Under each fixed contact of our 1000 V DC breaker, a copper strap 16 wide and 2.5 thick is folded into a loop. Something has to hold up the loop's upper leg and keep the arc off the riser beyond that leg's free end.

Datum, in mm: the top of the lower leg, at the inner face of the loop's closed end. The space between the legs is 8 high, with 2.5 bend radii. The upper leg ends at x 25.75, and the riser's face is at x 29.5. The contact presses down at x 7.75 with 18 N. A screw's tip comes level with the lower leg at x 15.75. The lowest steel arc plate ends at x 26.75 and spans heights 13.5 to 14.3. Insulating side walls stand 28 apart; the part goes in before them, from the side.

Faults reach 20 kA. Two per breaker, so 60,000 a year.

One L-shaped block does both jobs. Its body, 29.1 × 8 mm, fills the loop, so the upper leg can't sag under the contact.

At the far end a lip 2.4 mm thick rises to 14 mm, beside the edge of the lowest arc plate. Without it, the arc would have only 3.75 mm to cross from the end of the upper leg to the riser, and would miss the plates.

The block is 27.6 mm wide, though the strap is only 16, so it also screens the space beside the copper. That leaves 0.2 mm to each side wall. Corners of 3 mm clear the strap's bends, and a groove 1 mm deep clears the screw's tip.

BMC is a thermoset that insulates and won't melt next to the arc. It is compression moulded and parted at mid-width, where the sides are widest, with 0.5° draft each way.

CAD program (build123d, mm):

```python
"""Loop support. Fills the conductor's loop and shields its rising leg from the arc.

Origin on top of the lower leg, at mid-width and midway between closed end and riser: x 14.75 from the brief's datum.
X points to the riser, Y up and Z across the strap. LOOP_X (centre lines of the copper) and LINE_SCREW_X count from the middle of the breaker's case.
"""

from build123d import *

DRAFT, GAP = 0.5, 0.2
COPPER_T = 2.5
LINE_SCREW_X = 46
LOOP_X = (29, 61)
LOOP_H = 10.5
PLATE_W = 28
CUT = Mode.SUBTRACT


def rounded(*corners):
    """Outline through corners (x, y, radius)."""
    with BuildSketch() as outline:
        Polygon(*[corner[:2] for corner in corners], align=None)
        for x, y, radius in corners:
            if radius:
                fillet(outline.vertices().sort_by_distance((x, y, 0))[0], radius)
    return outline.sketch


end, height = (LOOP_X[1] - LOOP_X[0] - COPPER_T) / 2 - GAP, LOOP_H - COPPER_T
with BuildPart() as support:
    with BuildSketch():
        add(rounded((-end, 0, 3), (end, 0, 3), (end, height + 6, 0), (end - 2.4, height + 6, 0),
                    (end - 2.4, height, 0), (-end, height, 3)))
        with Locations((LINE_SCREW_X - sum(LOOP_X) / 2, 0)):  # clears the screw's tip
            Rectangle(4.4, 2, mode=CUT)
    extrude(amount=PLATE_W / 2 - GAP, both=True, taper=DRAFT)

result = support.part
```
